Where a camera lead leaves a number-plate frame, it needs protection from the metal edges and an anchor against a 100 N pull.

Take the lead's axis as x, outward, with x = 0 at the frame's outer edge. The lead is 2.8 mm in diameter with a polyurethane jacket. The frame's lip is 2 mm thick, from x = -2 to 0. Its notch is 4.5 mm wide at the lead's axis, tapers 3 degrees a side and opens toward the car. The notch's floor lies 2.1 mm to one side of the axis. On the other side, also 2.1 mm away, lies the number plate, but only inward of its bare edge at x = -4.3, which has 1 mm of play either way. Behind the lip there is room for 10 mm of width.

Spray, salt, -30 to 85 C. One per frame, 30,000 a year.

The piece has to grip both lead and notch, so it is TPU moulded straight on the lead, where it can bond to the polyurethane jacket. It is 4.2 mm high and fills the space between the notch floor and the plate's plane.

The neck is 4.8 mm wide in a 4.5 mm notch and holds by its squeeze. Inside the lip an 8 mm wide collar takes the pull on about 12 mm²: 100 / 12 = 8 MPa. The bond runs the full 7.7 mm: 100 / (3.14 x 2.8 x 7.7) = 1.5 MPa, to be proved by a pull test. The collar is 4.3 mm long and reaches 6.5 mm in from the frame's edge. A centred plate laps it by 6.5 - 4.3 = 2.2 mm. At the inner end of its play the plate's edge lies 5.3 mm in: a collar that reached only 5 mm would miss it by 0.3 mm, but this one is still lapped by 6.5 - 5.3 = 1.2 mm, so the plate always shuts the grommet in and has its edge covered. The lead turns sideways there at a radius of 11.2 mm, so over the collar's inner 1.5 mm it strays 1.5² / (2 x 11.2) = 0.1 mm from the axis, which the soft TPU gives. Outside, a 1.2 mm lip of the same width keeps the neck from slipping inward.

TPU is good for about 80 C, so 85 C has to be proved in a hot test.

CAD program (OpenSCAD, mm):

```openscad
// Grommet. Moulded on the lead, along x. Here the collar's inner end is at x = -1.5, and the frame's outer edge at x = 5. Its collar bears behind the frame's lip and takes a pull on the lead.

$fn = 96;

DRAFT = 1.5;
FRAME_W = 161;
FRAME_H = 7;
FRAME_WALL = 2;
PLATE_SEAT = 0.8;  // the outer lip stands round the plate
CABLE_D = 2.8;
GROMMET_Y = 75.5;
GROMMET_LAP = 1.5;  // the collar reaches so far inward of x = 0, so that the plate laps it wherever its play puts it
GROMMET_W = 8;
GROMMET_NECK = 4.8;
GROMMET_LIP = 1.2;
GROMMET_H = FRAME_H - FRAME_WALL - PLATE_SEAT;
eps = 0.01;

function slope(length, angle = DRAFT) = length * tan(angle);

module along_x(x, length) {
    translate([x, 0, 0])
        rotate([90, 0, 90])
            linear_extrude(length)
                children();
}

module block(x, length, width) {
    r = 0.4 * GROMMET_H;
    along_x(x, length)
        offset(r = r)
            square([width - 2 * r, GROMMET_H - 2 * r], center = true);
}

collar = FRAME_W / 2 - FRAME_WALL - slope(FRAME_H) - GROMMET_Y;
lip_end = FRAME_W / 2 - GROMMET_Y;

module grommet() {
    difference() {
        union() {
            block(-GROMMET_LAP, GROMMET_LAP + collar, GROMMET_W);
            // the neck runs a little into the collar and the lip
            block(collar - eps, lip_end - collar + 2 * eps, GROMMET_NECK);
            block(lip_end, GROMMET_LIP, GROMMET_W);
        }
        along_x(-GROMMET_LAP - eps, GROMMET_LAP + lip_end + GROMMET_LIP + 2 * eps)
            circle(d = CABLE_D);
    }
}

grommet();
```
